Outer sleeve of a push-pull fibre plug: fingers push it to latch and pull it to release. z starts at the inner housing's nose and runs to the cable.

- Port: takes a section 8.89 to 8.99 by 7.29 to 7.39 mm and a top key 1.7 wide, 0.9 high, from z 7.4. Its two side catches, in channels 5.5 high, drop behind the housing's ridges.
- Housing: 5.7 wide, 5.8 high; 5.9 wide from z 12.4 to its end at 18. Corner chamfers are 0.8 at the top, 0.4 below. Side ridges, 6.7 across, lie at z 4.0 to 5.4; lugs, 6.8 across, at z 8.6 to 10.0. All are 3.9 high. Its top and bottom are slit from z 7.5 to the rear end, so the sides with the lugs can give.
- Behind it: a 5.6 mm round flange, then a 5.5 mm boot.

It goes on from the front, stays on, pushes the housing in, and slides back 2.0 mm to lift the catches before it draws the plug out. UL 94 V-0. 200,000 a year.

The sleeve is moulded in PBT V-0, which meets the flame rating and keeps its size in room air. It is unfilled, so that it can flex as the sleeve snaps on. Two side halves mould the outside and windows; two cores meet at z 10.

Side windows run from z 2.0 to 10.0. Their front bridges meet the ridges after 2.0 mm of pull. Hooks at their rear edges, 6.3 mm apart, ride over ridges and lugs, catch 0.25 mm behind the lugs and push them forward. They are only 2.2 mm high, in the middle of the side wall where it can bow.

Ramps above and below each window rise to 7.5 mm across, 0.4 a side outside the ridges. Pulled back, their crests end at z 5.8, just past the ridges' rear faces, so the catches are lifted clear. At the front, 22° bevels spread the catches on the way in.

The sides narrow to 8.4 mm with six finger ribs. The section is 8.94 x 7.37 mm, 7.30 at the drafted shoulders. PA6 would not hold it: from dry to ordinary room air it grows about 0.6%, 0.04 mm in height, where the port leaves 0.02, and damp adds more. PBT grows under 0.1% there, less than 0.01 mm; its snap over the lugs and its swelling in damp are to be tested.

The model, in CadQuery:

```python
"""SC grip."""

from math import radians, sqrt, tan
import cadquery as cq

DRAFT = 0.5
SLOPE = tan(radians(DRAFT))
PLAY = 0.2  # between pieces that slide
BREAK = 0.2  # on edges
HOUSING_W = 5.7
HOUSING_H = 5.8
HOUSING_CORNERS = (0.8, 0.4)
RIDGE_W = 6.7
RIDGE_L = 1.4
LUG_W = 6.8  # wider than the ridges: the lugs give with the slit sides as the grip's hooks pass
CATCH_Z, LUG_Z = 5.4, 10.0  # rear faces of the ridge for the adapter's catch and of the lug for the grip
PRONG_W = 5.9
GRIP_W, GRIP_H, GRIP_L, GRIP_Z, GRIP_R, GRIP_CORNER = 8.94, 7.37, 24.7, 0.4, 0.7, 0.6  # for PBT: PA6 would outgrow the port
GRIP_STROKE = 2.0  # brings the ramps' crests 0.4 under the adapter's catches
GRIP_END = GRIP_Z + GRIP_L
KEY_W, KEY_H, KEY_Z, KEY_L = 1.7, 0.9, 7.4, 5.0
CHANNEL_H, WINDOW_H, CHANNEL_END = 5.5, 4.1, 8.6
RAMP_W, CREST_END = 7.5, 3.8  # lifts the adapter's catch 0.4 clear of the ridge
BEVEL_W, BEVEL, BRIDGE_CHAMFER = 6.4, 22, (0.35, 0.7)  # lead the catch over the bridge, in and out
BRIDGE_END = CATCH_Z - RIDGE_L - GRIP_STROKE
HOOK_W, HOOK_GRIP, HOOK_LAND, HOOK_RAMP = 2.2, 0.25, 0.8, 1.6  # rides over the ridge and snaps behind the lug
WAIST_W, WAIST_Z, WAIST_L, WAIST_RAMP = 8.4, 13.6, 10.2, 1.0
RIBS, RIB_PITCH, RIB_R = 6, 1.2, 0.25


def housing_section(width, grow=0.0, flare=0.0):
    """Two large and two small corners key the housing in the grip."""
    x, y = (width + grow) / 2 + flare, (HOUSING_H + grow) / 2 + flare
    # the flare moves every side out by the same distance, the corners' too
    top, bottom = (corner + flare * (2 - sqrt(2)) for corner in HOUSING_CORNERS)
    return [
        (x, y - top), (x - top, y), (top - x, y), (-x, y - top),
        (-x, bottom - y), (bottom - x, -y), (x - bottom, -y), (x, bottom - y),
    ]


def both_sides(points, depth):
    """A prism on the XZ plane, depth to each side of it, and its mirror image."""
    return (
        cq.Workplane("XZ")
        .polyline(points).close()
        .extrude(depth, both=True)
        .mirror("YZ", union=True)
    )


def grip_front_room():
    length = LUG_Z - GRIP_Z
    return (
        cq.Workplane("XY", origin=(0, 0, GRIP_Z))
        .polyline(housing_section(HOUSING_W, PLAY, length * SLOPE)).close()
        .workplane(offset=length)
        .polyline(housing_section(HOUSING_W, PLAY)).close()
        .loft(ruled=True)
    )


def grip_rear_room():
    """The bore, and the tracks for ridges and lugs, with a hook in the middle of each, where the wall can bow."""
    hook, track, land = LUG_W / 2 - HOOK_GRIP, RIDGE_W / 2 + PLAY, LUG_Z + HOOK_LAND
    length = GRIP_END - LUG_Z
    flare = length * SLOPE
    room = (
        cq.Workplane("XY", origin=(0, 0, LUG_Z))
        .polyline(housing_section(PRONG_W, PLAY)).close()
        .workplane(offset=length)
        .polyline(housing_section(PRONG_W, PLAY, flare)).close()
        .loft(ruled=True)
    )
    tracks = (
        cq.Workplane("XY", origin=(0, 0, LUG_Z))
        .rect(2 * track, WINDOW_H)
        .workplane(offset=length)
        .rect(2 * (track + flare), WINDOW_H + 2 * flare)
        .loft(ruled=True)
    )
    hooks = both_sides(
        [(hook, LUG_Z), (track + BREAK / 2, LUG_Z), (track + BREAK / 2, land + HOOK_RAMP), (hook + HOOK_LAND * SLOPE, land)],
        HOOK_W / 2,
    )
    return room.union(tracks).cut(hooks)


w, h, bore, waist, ramp = GRIP_W / 2, GRIP_H / 2, HOUSING_W / 2, WAIST_W / 2, RAMP_W / 2
grip = (
    cq.Workplane("XY", origin=(0, 0, GRIP_Z))
    .polyline([(w, h - w * SLOPE), (0, h), (-w, h - w * SLOPE), (-w, w * SLOPE - h), (0, -h), (w, w * SLOPE - h)]).close()
    .extrude(GRIP_L)
    .edges("|Z").filter(lambda edge: abs(edge.Center().x) > bore)
    .fillet(GRIP_R)
)
key = (
    cq.Workplane("XZ", origin=(0, h - BREAK, KEY_Z + KEY_L / 2))
    .slot2D(KEY_L, KEY_W, 90)
    .extrude(-KEY_H - BREAK)
)
grip = grip.union(key)

# waist with finger ribs, and the corners at both ends
ribs = (
    cq.Workplane("XZ", origin=(waist, 0, WAIST_Z + WAIST_L / 2))
    .rarray(1, RIB_PITCH, 1, RIBS)
    .circle(RIB_R)
    .extrude(h, both=True)
    .mirror("YZ", union=True)
)
waists = both_sides(
    [(w, WAIST_Z), (w, WAIST_Z + WAIST_L), (waist, WAIST_Z + WAIST_L - WAIST_RAMP / 2), (waist, WAIST_Z + WAIST_RAMP)],
    h,
).cut(ribs)
corners = (
    cq.Workplane("XZ")
    .pushPoints([(x, z) for x in (-w, w) for z in (GRIP_Z, GRIP_END)])
    .polygon(4, 2 * GRIP_CORNER)
    .extrude(h, both=True)
)
grip = grip.cut(waists).cut(corners)

# channels for the adapter's catches, with the ramps that lift them
channels = both_sides(
    [(BEVEL_W / 2, GRIP_Z), (w, GRIP_Z), (w, CHANNEL_END), (bore, CHANNEL_END), (bore, CATCH_Z), (ramp, CREST_END),
     (ramp, GRIP_Z + (ramp - BEVEL_W / 2) / tan(radians(BEVEL)))],
    CHANNEL_H / 2,
)
# windows, behind the chamfered bridges
windows = both_sides(
    [(0, BRIDGE_END), (ramp - BRIDGE_CHAMFER[0], BRIDGE_END), (ramp, BRIDGE_END - BRIDGE_CHAMFER[1]), (w, BRIDGE_END), (w, LUG_Z), (0, LUG_Z)],
    WINDOW_H / 2,
)
grip = grip.cut(channels).cut(windows).cut(grip_front_room()).cut(grip_rear_room())

result = grip
```
